In a helicopter's rotor head, two small links pass the tilt of the control plate on to the stabiliser bar. This part is the link's middle piece.

- It joins two snap-on plastic ball ends with M2.5 threads. Each thread is 7 mm deep, and its mouth is 11 mm from the ball's centre.
- The balls' centres are 46.3 mm apart. The mechanic must be able to trim that by a millimetre either way.
- Push and pull: 130 N at most, when two servos stall while tilting the control plate.
- It turns with the head at 1,600 rpm, out of doors.
- 4 pieces a year.

The ends fix the diameter, so this is 2.5 mm stainless wire, cut off and threaded M2.5 at both ends. Stainless needs no coating, which would clog so fine a thread.

I cut it 36 mm long. With the balls 46.3 mm apart, each end of the rod then stops 5.2 mm from a ball's centre. That leaves 5.8 mm of thread engaged, and 1.2 mm free at the bottom of each hole for shortening the link. Lengthening it by a millimetre still leaves over 5 mm engaged at each end.

Stress is low, 130 N on 3.4 mm² or 38 MPa. Buckling between the balls, reckoned on the thread's core all along, begins at about 600 N, over four times the stall load. A thicker middle would therefore bring nothing.

The model, in CadQuery:

```python
"""Short rod."""

import cadquery as cq

ROD = 2.5
ROD_LENGTH = {"Servo rod": 48, "Swash rod": 61, "Short rod": 36}

result = cq.Workplane("XY").circle(ROD / 2).extrude(ROD_LENGTH["Short rod"])
```
